The guide closes the front of a gripper's air cylinder and carries three sliding jaws. Datum: centre of the cylinder's front face, z forward.

- Cylinder: 32 mm bore, 54 mm outside; M4 threads at radius 22 in line with the jaws; 3 mm dowel at radius 22, 270°, standing 3 mm proud. M4 mounting screws pass midway between the jaws at radius 22.
- Jaws at 0/120/240°: flange 16 x 6.5 mm, underside at z = 7, under an 8 mm web. The underside spans radius 14.6 to 32.5 closed; travel 4 mm outward.
- Cam: 15.95 mm stem; 27.6 mm head, stopping at z = 5. The piston stops at z = -6.
- Seals: 16 x 22 x 3 mm rod seal on the stem; 29.5 x 1.5 mm O-ring in the bore.
- End plate at z = 17.5: M2.5 screws at radius 21, 32° past each jaw.
- Rubber cover: rim grips 54 mm up to z = 2.5, then 60 mm. It leaves radius 36 over the jaws, 31 between.
- Load: 98 N a jaw, radially inward at z = 57; air 0.6 MPa.
- 1,000 a year.

Tipping governs this piece: 98 N acts about 47 mm above the middle of the slides. With the jaws open, the flange bears only from radius 18.6 outward. So the 60 mm drum gets three ears, 68 mm across, which leave about 14 mm of slide after the lead-in; the drum alone would leave about 10.

I turn it from 6061-T6, with spigot, seal grooves and stem bore in one chucking so that they run true. The ears and T-slots are milled in one set-up, and hard anodising gives the slides their wearing skin.

The slots are 16.07 mm wide and 6.57 high, under a 4 mm roof. A grease channel 8.4 mm wide runs along each floor. The M4 heads sit flush with its bottom in 7.5 mm counterbores, so they never cut the bearing ledges. The dowel's hole has 0.1 mm of play, because the spigot centres and the dowel only sets the angle.

The part in build123d (millimetres):

```python
"""Guide."""

import math
from build123d import *

def tan(degrees):
    return math.tan(math.radians(degrees))


def polar(r, degrees, z=0.0):
    return r * math.cos(math.radians(degrees)), r * math.sin(math.radians(degrees)), z


PITCH = {2.5: 0.45, 4: 0.7, 5: 0.8, 6: 1.0}  # ISO metric coarse
DRILL_POINT = 140
MOUTH = 0.2  # chamfer on tapped and reamed holes
EDGE = 0.3  # broken edges
LEAD, LEAD_L = 0.4, 1  # lead-in for seals, spigots and slides: across, along
JAW_PLAY = 0.07
SEAT_PLAY = 0.08
JAWS = 3
JAW_ANGLES = [k * 360 / JAWS for k in range(JAWS)]
BODY_D = 54
BORE = 32
PLUG_D = BORE - SEAT_PLAY  # spigot
BOLT_R = 22  # bolt circle 44
THROUGH_ANGLE = 60
DOWEL_D, DOWEL_L, DOWEL_SUNK, DOWEL_ANGLE = 3, 8, 5, 270  # ISO 2338
REAM_STOCK, REAM_CLEAR = 0.2, 0.8  # a reamed hole is drilled so much smaller and deeper
O_GROOVE_W = 2
O_GROOVE_H = 1.2
ROD_SEAL_D = 22
ROD_GROOVE_W = 3.5
GUIDE_D, GUIDE_H, GUIDE_STEP, GUIDE_CHAMFER = 60, 17.5, 2.5, 1
EAR_D, EAR_FLANK, EAR_CORNER, EAR_BLEND = 68, 25, 2, 8  # three ears carry the slides out into the cover's lobes; their flanks lie on a triangle
EAR_FOOT = (4, 5)  # an ear's underside rises off the cover's rim: at the drum, at the tip
SPIGOT_H, SPIGOT_GROOVE_Z = 5.5, -4
STOP_D, STOP_Z = 25, -6  # the piston lands on this boss
ROD_GROOVE_Z = -4.5
STEM_BORE = 16
POCKET_D, POCKET_Z = 28, 5
SLIDE_Z, SLIDE_RELIEF, SLIDE_NECK = 7, 0.5, 8.4  # the jaws' undersides; grease channel under them; gap for their webs
FLANGE_W, FLANGE_H = 16, 6.5  # what each T-slot takes
SLIDE_W, SLIDE_FLOOR, SLIDE_ROOF = FLANGE_W + JAW_PLAY, SLIDE_Z - JAW_PLAY / 2, SLIDE_Z + FLANGE_H + JAW_PLAY / 2
SLIDE_MOUTH = [(EAR_D / 2, SLIDE_FLOOR - LEAD), (EAR_D / 2 - LEAD_L, SLIDE_FLOOR),
               (EAR_D / 2 - LEAD_L, SLIDE_ROOF), (EAR_D / 2, SLIDE_ROOF + LEAD)]  # a turned groove leads in to floor and roof: radius, height
GUIDE_SCREW_Z, GUIDE_SCREW_HOLE, GUIDE_SCREW_BORE = 2.5, 4.5, 7.5
DOWEL_HOLE_H, DOWEL_PLAY = DOWEL_L - DOWEL_SUNK + 0.5, 0.1  # the spigot centres; the dowel only clocks
MOUNT_BORE, MOUNT_BORE_H = 8, 4.5  # for mounting from the front with M4 screws, with the cover off
PLATE_SCREW_R = 21
PLATE_SCREW_ANGLE = 32
PLATE_TAP = (2.5, 6, 7.5)


def half_section(*points):
    """An outline in (x, z): half of a round piece, or the side of a flat one."""
    with BuildSketch(Plane.XZ) as section:
        Polygon(*points, align=None)
    return section.sketch


def stepped_hole(d, depth, core, drilled, point=DRILL_POINT, mouth=MOUTH):
    """A chamfered hole along -z, finished to d in a deeper drilled one."""
    with BuildPart() as hole:
        revolve(half_section((0, 0), (d / 2 + mouth, 0), (d / 2, -mouth), (d / 2, -depth), (core / 2, -depth),
                             (core / 2, -drilled), (0, -drilled - core / 2 * tan(90 - point / 2))), Axis.Z)
    return hole.part


def tapped_hole(d, depth, drilled, point=DRILL_POINT, mouth=MOUTH):
    return stepped_hole(d, depth, d - PITCH[d], drilled, point, mouth)


def reamed_hole(d, depth, play=0.0):
    return stepped_hole(d + play, depth, d - REAM_STOCK, depth + REAM_CLEAR)


def slide_wall(width, r):
    """One wall of a slot in the guide, in (x, y). It flares where it comes out at radius r, and runs on clear of the ear."""
    mouth = math.sqrt(r ** 2 - (width / 2 + LEAD) ** 2)
    return [(0, width / 2), (mouth - LEAD_L, width / 2), (mouth + 2 * LEAD_L, width / 2 + 3 * LEAD)]


def guide_outline():
    """The drum with its three ears."""
    with BuildSketch(Plane.XY.offset(GUIDE_H)) as outline:
        RegularPolygon(EAR_FLANK, JAWS, major_radius=False)
        Circle(EAR_D / 2, mode=Mode.INTERSECT)
        Circle(GUIDE_D / 2)
        for d, blend in ((EAR_D, EAR_CORNER), (GUIDE_D, EAR_BLEND)):
            fillet(outline.vertices().filter_by(lambda v: abs(math.hypot(v.X, v.Y) - d / 2) < 0.01 and abs(v.Y) > 1), blend)
    return outline.sketch


spigot, root, stem = PLUG_D / 2, BORE / 2 - O_GROOVE_H, STEM_BORE / 2
neck, r, ear = BODY_D / 2, GUIDE_D / 2, EAR_D / 2
with BuildPart() as guide:
    # Drum and ears, with the ears' undersides and the lead-in groove
    extrude(guide_outline(), GUIDE_H - EAR_FOOT[0], dir=(0, 0, -1))
    chamfer(guide.edges().group_by(Axis.Z)[-1], GUIDE_CHAMFER)
    revolve(half_section((r, EAR_FOOT[0]), (ear + 1, EAR_FOOT[0]), (ear, EAR_FOOT[1])), Axis.Z, mode=Mode.SUBTRACT)
    revolve(half_section(*SLIDE_MOUTH, (ear + 1, SLIDE_Z)), Axis.Z, mode=Mode.SUBTRACT)
    # Stop boss, spigot with its O-ring groove, and the step for the cover's rim
    revolve(half_section((0, STOP_Z), (STOP_D / 2, STOP_Z), (STOP_D / 2, -SPIGOT_H), (spigot - LEAD, -SPIGOT_H), (spigot, LEAD - SPIGOT_H),
                         (spigot, SPIGOT_GROOVE_Z), (root, SPIGOT_GROOVE_Z), (root, SPIGOT_GROOVE_Z + O_GROOVE_W),
                         (spigot, SPIGOT_GROOVE_Z + O_GROOVE_W), (spigot, 0), (neck - EDGE, 0), (neck, EDGE), (neck, GUIDE_STEP),
                         (r - EDGE, GUIDE_STEP), (r, GUIDE_STEP + EDGE), (r, EAR_FOOT[0]), (0, EAR_FOOT[0])), Axis.Z)
    # Stem bore, rod seal groove and cam pocket
    revolve(half_section((0, STOP_Z), (stem + EDGE, STOP_Z), (stem, STOP_Z + EDGE), (stem, ROD_GROOVE_Z), (ROD_SEAL_D / 2, ROD_GROOVE_Z),
                         (ROD_SEAL_D / 2, ROD_GROOVE_Z + ROD_GROOVE_W), (stem, ROD_GROOVE_Z + ROD_GROOVE_W), (stem, POCKET_Z - LEAD),
                         (stem + LEAD, POCKET_Z), (POCKET_D / 2, POCKET_Z), (POCKET_D / 2, GUIDE_H - LEAD),
                         (POCKET_D / 2 + LEAD, GUIDE_H), (0, GUIDE_H)), Axis.Z, mode=Mode.SUBTRACT)
    # T-slots with flared mouths
    for wall, low, high in ((slide_wall(SLIDE_W, ear - LEAD_L), SLIDE_FLOOR, SLIDE_ROOF),
                            (slide_wall(SLIDE_NECK, ear), SLIDE_Z - SLIDE_RELIEF, GUIDE_H)):
        with BuildSketch(Plane.XY.offset(low)):
            with PolarLocations(0, JAWS):
                Polygon(*[(x, -y) for x, y in wall], *wall[::-1], align=None)
        extrude(amount=high - low, mode=Mode.SUBTRACT)
    for angle in JAW_ANGLES:
        with BuildSketch(Plane.YZ.rotated((0, 0, angle))):
            with Locations((0, GUIDE_H)):
                RegularPolygon(SLIDE_NECK / 2 + EDGE, 4)  # breaks the slot's edges
        extrude(amount=ear, mode=Mode.SUBTRACT)
    # Its own screws lie under the jaws, the mounting holes between them
    with Locations(*[polar(BOLT_R, angle, SLIDE_Z) for angle in JAW_ANGLES]):
        CounterBoreHole(GUIDE_SCREW_HOLE / 2, GUIDE_SCREW_BORE / 2, SLIDE_Z - GUIDE_SCREW_Z)
    with Locations((0, 0, GUIDE_H)):
        with PolarLocations(BOLT_R, JAWS, THROUGH_ANGLE):
            CounterBoreHole(GUIDE_SCREW_HOLE / 2, MOUNT_BORE / 2, MOUNT_BORE_H)
        with PolarLocations(PLATE_SCREW_R, JAWS, PLATE_SCREW_ANGLE):
            add(tapped_hole(*PLATE_TAP), mode=Mode.SUBTRACT)
    with Locations(polar(BOLT_R, DOWEL_ANGLE)):
        add(reamed_hole(DOWEL_D, DOWEL_HOLE_H, DOWEL_PLAY), (180, 0, 0), mode=Mode.SUBTRACT)

result = guide.part
```
